This part closes the outboard side of the swinging gear case that carries a floor robot's right drive wheel, among dust and hair; 100,000 are needed a year. Measured in mm rearward and upward from the pivot and outboard from the inner half's rim, that rim runs R13.9 round (8.1, 24.1), R16 round the axle at (52.5, 10.5) and R5 round a leg through (0, 0), (21.2, 11.3) and (0, 22), with 5.4 bosses and 1.7 pilot holes at (23.8, 3.6), (39.4, -1.8), (48.5, 28.0) and (20.9, 35.1). Gear pins of 2 mm at (21.0, 20.1) and (35.9, 15.6) stand 4.5 out with gears up to 2.1, a turning 6.9 journal of nylon with 30% glass stands 4.0 out on the axle, each loads its bore with up to 30 N, a 3 mm pivot pin passes through, and neighbours begin 4.2 out at the pivot and 5.8 elsewhere. Both halves meet the arm's two stops: a roof 30.7 up, over the boss at (48.5, 28.0), and, with the arm dropped by 28 degrees, a ledge 5 below the pivot, on which the leg's heel lands.

The nylon journal turns in this part, so I mould it in acetal and let the case be the bearing, which saves a bush. The bore is 7.2 mm and, past its lead-in, holds 1.2 mm of journal: 30 N / (7 x 1.2) is about 3.6 MPa, and only at peak torque. The journal's glass wears acetal faster than plain nylon would, so the bore's wear stays open until a gear case has run for its full life.

The shell is 4 mm deep with 1.5 mm walls. That is too shallow for pins and journal, so three round bosses rise 1.5 mm outside it. All three bores stay blind, which keeps hair out. The pin bores are 2.05 mm, a slip fit, so the half drops on over both pins at once. Low pads round them stop the gears 0.1 mm from their running place.

Four 2.5 mm holes take thread-forming screws into the inner half. At the pivot the part stays solid, 4 mm long with a 3.2 mm bore, and carries no boss, because the neighbour there leaves only 0.2 mm.

CAD program (FreeCAD, mm):

```python
"""Outer case R. From the pivot x runs rearward and y upward; z runs outboard, with the inner half's rim at z = 8."""

import math
import FreeCAD as App
import Part
from FreeCAD import Vector

THIN = 1.5
DRAFT, DEEP = 1, 0.7  # degrees: usual; on deep walls and pilot holes
PLAY = 0.2
LEAD = 0.3
SMALL = 2.2
FIRST = (0.5, 12, 42)
SECOND = (0.5, 12, 50)
WHEEL_STAGE = (0.6, 12, 46)
LAST_FACE, SECOND_FACE = 5.2, 2.8
CASE_T = 12
CASE_SEAM = 8
PLANE_A = 1.8
PIN_D = 2
PLANE_B = PLANE_A + LAST_FACE + 0.3
GEAR_TOP = PLANE_B + SECOND_FACE
AXLE = (8.5, 32.5)
PIVOT = (-44, 22)
DROP = 28
PIVOT_D = 3
TRAIN_RISE, MOTOR_END_R, AXLE_END_R, LEG_R = 17, 13.9, 16, 5
CASE_LUMPS, LUMP_D = [(21, -15), (37.5, -15.6), (37.5, 15.6), (9, 14.3)], 5.4  # along and across the train


def sin(a):
    return math.sin(math.radians(a))


def cos(a):
    return math.cos(math.radians(a))


def tan(a):
    return math.tan(math.radians(a))


def polar(r, a, about=(0, 0)):
    return about[0] + r * cos(a), about[1] + r * sin(a)


def moved(points, by, turn=0):
    return [(by[0] + x * cos(turn) - y * sin(turn), by[1] + x * sin(turn) + y * cos(turn)) for x, y in points]


def heading(a, b):
    return math.degrees(math.atan2(b[1] - a[1], b[0] - a[0]))


def hull(circles, z):
    """The outline of a band drawn tight round circles (x, y, r)."""
    runs = []
    for a in circles:
        for b in circles:
            if a == b:
                continue
            out = heading(a, b) - math.degrees(math.acos((a[2] - b[2]) / math.dist(a[:2], b[:2])))
            if all((c[0] - a[0]) * cos(out) + (c[1] - a[1]) * sin(out) + c[2] < a[2] + 1e-6 for c in circles):
                runs.append((out % 360, a, b))
    runs.sort()
    edges = []
    for (out, a, b), (onward, _, _) in zip(runs, runs[1:] + runs[:1]):
        sweep = (onward - out) % 360
        start, middle, end = [Vector(*polar(b[2], out + part * sweep, b), z) for part in (0, 0.5, 1)]
        edges.append(Part.LineSegment(Vector(*polar(a[2], out, a), z), start).toShape())
        edges.append(Part.Arc(start, middle, end).toShape())
    return Part.Wire(edges)


def band(circles, start, end):
    """The outline holds at start and narrows toward end by the draft."""
    slope = abs(end - start) * tan(DRAFT)
    narrowed = [(x, y, r - slope) for x, y, r in circles]
    return Part.makeLoft([hull(circles, start), hull(narrowed, end)], True, True)


def stub(d, at, start, end, draft, seam=0):
    """A round prism, d across at start, narrowing toward end by the draft; its seam faces the given angle."""
    ends = sorted([(start, d / 2), (end, d / 2 - abs(end - start) * tan(draft))])
    (low, low_r), (high, high_r) = ends
    base = Vector(at[0], at[1], low)
    cone = Part.makeCone(low_r, high_r, high - low, base)
    cone.rotate(base, Vector(0, 0, 1), seam)
    return cone


def posts(d, at, root, tip):
    """Round bosses, d across at the tip."""
    return [stub(d, place, tip, root, -DEEP) for place in at]


def holes(d, at, mouth, end, draft=DEEP, lead=LEAD):
    """Cored holes with a lead-in at the mouth."""
    way, r = math.copysign(1, end - mouth), d / 2
    depth, axis = abs(end - mouth), Vector(0, 0, way)
    tools = []
    for x, y in at:
        tools.append(Part.makeCone(r + lead, r, lead, Vector(x, y, mouth), axis))
        inner = Vector(x, y, mouth + way * lead)
        if draft:
            tools.append(Part.makeCone(r, r - depth * tan(draft), depth - lead, inner, axis))
        else:
            tools.append(Part.makeCylinder(r, depth - lead, inner, axis))
    return tools


def centres(stage):
    return stage[0] * (stage[1] + stage[2]) / 2


def train(stages, start, directions):
    """Shaft centres from the output back to the motor."""
    points = [start]
    for stage, direction in zip(stages, directions):
        points.append(polar(centres(stage), direction, points[-1]))
    return points


WHEEL_STAGES = (WHEEL_STAGE, SECOND, FIRST)
WHEEL_SHAFTS = train(WHEEL_STAGES, (AXLE[0] - PIVOT[0], AXLE[1] - PIVOT[1]), [180 - TRAIN_RISE] * 3)  # about the arm's pivot
LUMPS = moved(CASE_LUMPS, WHEEL_SHAFTS[3], -TRAIN_RISE)
JOURNAL_D = 7
PIN_LONG = 12
PIN_FLOOR = 0.5


def case_body(start, end, inset=0):
    body = band([(*WHEEL_SHAFTS[3], MOTOR_END_R - inset), (*WHEEL_SHAFTS[0], AXLE_END_R - inset)], start, end)
    leg = band([(0, 0, LEG_R - inset), (*polar(24, DROP), LEG_R - inset), (0, 22, LEG_R - inset)], start, end)  # its heel lands flat on the lower stop
    solid = body.fuse(leg).removeSplitter()
    # the seams of the lumps lie where the walls hide them
    inward = [(90 if across < 0 else -90) - TRAIN_RISE for _, across in CASE_LUMPS]
    if inset:
        lumps = [stub(LUMP_D, at, start, end, -DRAFT, a + 180) for at, a in zip(LUMPS, inward)]
        return solid.cut(lumps + [stub(7.8, (0, 0), start, end, -DRAFT, 240)])
    return solid.fuse([stub(LUMP_D, at, start, end, DRAFT, a) for at, a in zip(LUMPS, inward)]).removeSplitter()


axle, second, first, _ = WHEEL_SHAFTS
case = case_body(CASE_SEAM, CASE_T)
case = case.cut(case_body(CASE_SEAM, CASE_T - THIN, THIN)).removeSplitter()
case = case.fuse(
    posts(JOURNAL_D + 3.2, [axle], CASE_T, CASE_T + THIN)
    + posts(4.6, [first, second], CASE_T, CASE_T + THIN)
    + posts(4.4, [first, second], CASE_T - THIN, GEAR_TOP + 0.1)
).removeSplitter()
case = case.cut(
    holes(JOURNAL_D + PLAY, [axle], CASE_T - THIN, CASE_T + 0.3, 0)
    + holes(PIN_D + 0.05, [first, second], GEAR_TOP + 0.1, PIN_FLOOR + PIN_LONG + LEAD, 0, 0.2)
    + holes(SMALL + 0.3, LUMPS, CASE_SEAM, CASE_T)
    + holes(PIVOT_D + PLAY, [(0, 0)], CASE_T, CASE_SEAM, 0)
).removeSplitter()

result = case
Part.show(result)
```
